This frame joins the elbow of a robot arm to its forearm's roll drive; the datum is where the elbow axis (x) crosses the roll axis (forward). At x = 60 the elbow's gear output faces it, 62 mm across, with eight M4 threads on a 46 mm circle, a 5 mm dowel 23 mm below the axis, a 14 mm cable tube and, round the tube, the end of a spinning 26 mm shaft that stands 1 mm proud; the roll drive enters from behind, its 54 mm body passing a wall whose rear face, 44 mm back, takes a 74 mm flange with eight M3 screws on a 64 mm circle and a 3 mm dowel at x = 32; and a 50 x 65 x 7 mm bearing, free to slide, carries the roll shaft 73 to 80 mm forward. Covers leave a drum 143 mm across about the elbow axis and a neck 125 mm across ahead of it, and screw to faces 38 mm above and below; the roll drive's own cover screws to the wall's rear face with three M3 screws 51 mm from the roll axis, one at x = 51 and two at x = -42, 29 mm above and below; cables must reach the rear past the flange. The load is 20 N m about the elbow, 82 in a brake stop; 100 a year, indoors.

Two seats on the roll axis must line up, so I mill the frame from one block of 6061-T6 and bore both from the front in one set-up. A casting would need the same boring, plus a pattern.

Seen from above it is a C: an 8 mm rear wall, a 9 mm side wall on the elbow's output, and a 10 mm front wall round the bearing. The fourth side stays open, so the harness can be laid in and reached later. A 10 mm hole beside the roll flange passes the cables. The whole frame is 76 mm high, which leaves 5.5 mm above and below the bearing's bore.

The bearing stands about 117 mm ahead of the roll gear's own, so a brake stop loads it with 82 / 0.117 = 700 N. Acting 57 mm from the side wall, that twists it with 40 N m. Where the wall bends inwards it is about 8 mm thick, and sees some 24 MPa. Inside corners have a 10.5 mm radius.

The part in OpenSCAD (millimetres):

```openscad
// Elbow frame.

$fn = 96;
eps = 0.01;

LEAD_IN = 0.5;
FIT = 0.02;  // play of a spigot in its seat
BOND = 0.05;  // play of a bonded seat; a bonded bearing ring has FIT
PRESS = 0.02;
CLEARANCE = 4.5;  // M4
PITCH = 0.5;  // M3
GRIP = 7;  // a link's thickness under the screws of a reducer's output

HOUSING_FLANGE = 4;
PILOT = 2;  // depths of the recesses that a link has for a reducer's output
SHAFT_RELIEF = 1.5;
FLANGE_DOWEL = 3;
CLOCK_ELBOW = 270;  // where the dowels stand
CLOCK_ROLL = 0;
BEARING_OUTSIDE = 65;  // 6810

// The elbow's reducer, size 20
MEDIUM_FACE = 19;
MEDIUM_SHAFT = 26;
MEDIUM_OUTPUT = 62;
MEDIUM_OUTPUT_CIRCLE = 46;
MEDIUM_OUTPUT_SCREWS = 8;
MEDIUM_DOWEL = 5;
MEDIUM_SLEEVE = 14;

// The forearm's reducer, size 14
SMALL_FLANGE_THICK = 7;
SMALL_CIRCLE = 64;
SMALL_SCREWS = 8;
SMALL_SCREW = 3;
SMALL_BODY = 54;
SMALL_FACE = 19;

ELBOW_WALL = 83;  // the upper hub's face toward the elbow
ELBOW_SEAT = ELBOW_WALL - HOUSING_FLANGE;
ELBOW_FACE = ELBOW_SEAT - MEDIUM_FACE;
ROLL_FACE = -32;  // output of the forearm's reducer
ROLL_SEAT = ROLL_FACE - SMALL_FACE;
FRAME_HALF = 38;
FRAME_NEAR = -48;
FRAME_NOSE = 40;
FRAME_CORNER = 10.5;
FRAME_REAR = [ROLL_SEAT + SMALL_FLANGE_THICK, ROLL_SEAT + SMALL_FLANGE_THICK + 8];
FRAME_SIDE = [ELBOW_FACE - GRIP, ELBOW_FACE + PILOT];
FRAME_FRONT = [70, 80];
FRAME_KNEE = 33;
FRAME_CABLE = 42.5;
CABLE_HOLE = 10;
SHELL_THREAD = 7;
SHELL_SCREWS = [[-26, 40], [57.5, 22], [57.5, -24]];

function polar(radius, angle) = [radius * cos(angle), radius * sin(angle)];

// Evenly spaced points, half a step off the x axis.
function bolt_circle(diameter, count) =
    [for (k = [0 : count - 1]) polar(diameter / 2, (180 + 360 * k) / count)];

// Levels run along x.
module across() {
    rotate([90, 0, 90]) children();
}

// Levels run forward, along -y.
module forward() {
    rotate([90, 0, 0]) children();
}

// A cutter that overlaps the face at its start and stops at the level end.
module rod(radius, start, end) {
    way = sign(end - start);
    translate([0, 0, min(start - way * eps, end)])
        cylinder(r = radius, h = abs(end - start) + eps);
}

module holes(points, diameter, start, end) {
    for (p = points) translate(p) rod(diameter / 2, start, end);
}

// Tapped holes that run down from z = 0, with the drill's point.
module blind_threads(points, size, thread) {
    core = (size - PITCH) / 2;
    deep = thread + 2 * PITCH;
    for (p = points) translate(p)
        rotate_extrude()
            polygon([[0, eps], [size / 2, eps], [size / 2, -thread], [core, -thread],
                     [core, -deep], [0, -deep - core / tan(59)]]);
}

// A bore with a lead-in at its mouth.
module seat(diameter, mouth, floor) {
    r = diameter / 2;
    way = sign(floor - mouth);
    rotate_extrude($fn = 192)
        polygon([[0, mouth - way * eps], [r + LEAD_IN, mouth - way * eps], [r + LEAD_IN, mouth],
                 [r, mouth + way * LEAD_IN], [r, floor], [0, floor]]);
}

// The bore, the threads and the dowel's hole of the wall that carries a drive.
module drive_seat(face, back) {
    seat(SMALL_BODY + FIT, face, back + eps);
    holes(bolt_circle(SMALL_CIRCLE, SMALL_SCREWS), SMALL_SCREW, face, back + eps);
    holes([polar(SMALL_CIRCLE / 2, CLOCK_ROLL)], FLANGE_DOWEL - PRESS, face, back + eps);
}

// What a link needs to sit on a reducer's output. The dowel alone bears the torque of a brake stop.
module output_seat(face) {
    back = face - GRIP - 4;
    seat(MEDIUM_OUTPUT + FIT, face + PILOT, face);
    rod((MEDIUM_SHAFT + 3) / 2, face, face - SHAFT_RELIEF);  // clears the end of the spinning shaft
    holes(bolt_circle(MEDIUM_OUTPUT_CIRCLE, MEDIUM_OUTPUT_SCREWS), CLEARANCE, face, back);
    holes([polar(MEDIUM_OUTPUT_CIRCLE / 2, CLOCK_ELBOW)], MEDIUM_DOWEL - PRESS, face, back);
    rod((MEDIUM_SLEEVE + BOND) / 2, face, back);
}

// The frame from above: rear wall, side wall, and the front wall round the bearing.
module frame_outline() {
    outside = [[FRAME_NEAR, FRAME_REAR[1]], [FRAME_NEAR, FRAME_REAR[0]],
               [FRAME_SIDE[1], FRAME_REAR[0]], [FRAME_SIDE[1], FRAME_KNEE],
               [FRAME_NOSE, FRAME_FRONT[1]], [-FRAME_NOSE, FRAME_FRONT[1]],
               [-FRAME_NOSE, FRAME_FRONT[0]]];
    inside = [[FRAME_NOSE - 6, FRAME_FRONT[0]], [FRAME_SIDE[0], FRAME_KNEE],
              [FRAME_SIDE[0], FRAME_REAR[1]]];
    offset(r = -FRAME_CORNER) offset(delta = FRAME_CORNER)
        mirror([0, 1]) polygon(concat(outside, inside));
}

difference() {
    translate([0, 0, -FRAME_HALF])
        linear_extrude(height = 2 * FRAME_HALF) frame_outline();

    across() output_seat(ELBOW_FACE);

    forward() {
        drive_seat(FRAME_REAR[0], FRAME_REAR[1]);
        // Stub screws: the first is blind, in the rounded corner
        holes([polar(51, 0)], 3, FRAME_REAR[0], FRAME_REAR[1]);
        holes([polar(51, 146), polar(51, 214)], 3, FRAME_REAR[0], FRAME_REAR[1] + eps);
        holes([[FRAME_CABLE, 0]], CABLE_HOLE, FRAME_REAR[0], FRAME_REAR[1] + 3);
        seat(BEARING_OUTSIDE + FIT, FRAME_FRONT[1], FRAME_FRONT[0] - 3);  // no floor: the reducer alone holds the shaft along its axis
    }

    for (side = [0, 1])
        mirror([0, 0, side]) translate([0, 0, FRAME_HALF])
            blind_threads(SHELL_SCREWS, 3, SHELL_THREAD);
}
```
